This is the vibrating top of a hollow wooden thumb piano. Dimensions run from the lower end and the centreline.

The ash body beneath is 132 × 152 with R3 corners, its grain lengthwise. It is hollow from 7 to 108 mm up and 59 mm to each side, and solid above that. A bridge glued across the board 92 mm up brings in the sound and presses down with about 480 N for good.

Five 3.9 mm screws pass through 121.5 mm up, at 0, ±30 and ±48 mm, into the solid part. A steel foot around them bears on the board.

The air needs an opening near the lower end, left of the middle, clear of the body's walls. The artwork has two clawed paws reaching about 3 mm into that opening from left and right. Hands rest on the outer edge. Indoor humidity swings with the seasons; we build 20,000 a year.

A light, stiff board answers the bridge best, so it is spruce, 4 mm thick, with its grain lengthwise like the body's; the two then swell together. The thickness balances freedom to move against the bridge's permanent push, and a sample should confirm it.

All openings are through cuts, so a laser makes the outline, the screw holes and the paws in one pass. The sound hole is Ø23, centred 24.5 mm up and 12 left. Its edge stays 6 mm inside the hollow's lower end. The paws are small rounded lobes with three claws each, left standing in the cut at no extra cost.

The screw holes are Ø4.4, so the screws pass freely and pull only on the body. The router then rounds the top outer edge R1 for the hands, and varnish slows the uptake of moisture.

The model, in CadQuery:

```python
"""Soundboard."""

import math

import cadquery as cq

WIDTH, LENGTH, CORNER_R, EDGE_R = 132, 152, 3, 1
BOARD_T = 4
HOLE_D, HOLE_AT = 23, (-12, 24.5)
PAWS = [(164, 2.4), (-6, 2.8)]  # each reaches into the sound hole: its angle and radius
PAW_REACH, CLAW_R, CLAW_IN, CLAW_SPREAD = 8.8, 0.9, 0.3, 42  # three claws stand on each paw's rim
SCREW_Y, SCREW_XS = 121.5, (-48, -30, 0, 30, 48)
CLEAR_D = 4.4


def polar(center, radius, angle):
    a = math.radians(angle)
    return center[0] + radius * math.cos(a), center[1] + radius * math.sin(a)


def disc(center, radius):
    return cq.Workplane("XY").moveTo(*center).circle(radius).extrude(BOARD_T)


# The sound hole's opening, less the paws
opening = disc(HOLE_AT, HOLE_D / 2)
for angle, radius in PAWS:
    paw_at = polar(HOLE_AT, PAW_REACH + radius, angle)
    opening = opening.cut(disc(paw_at, radius))
    for spread in (-CLAW_SPREAD, 0, CLAW_SPREAD):
        claw_at = polar(paw_at, radius - CLAW_IN, angle + 180 + spread)
        opening = opening.cut(disc(claw_at, CLAW_R))

screws = (
    cq.Workplane("XY")
    .pushPoints([(x, SCREW_Y) for x in SCREW_XS])
    .circle(CLEAR_D / 2)
    .extrude(BOARD_T)
)

board = (
    cq.Workplane("XY")
    .box(WIDTH, LENGTH, BOARD_T, centered=(True, False, False))
    .edges("|Z")
    .fillet(CORNER_R)
    .faces(">Z")
    .edges()
    .fillet(EDGE_R)
    .cut(opening)
    .cut(screws)
)

result = board
```
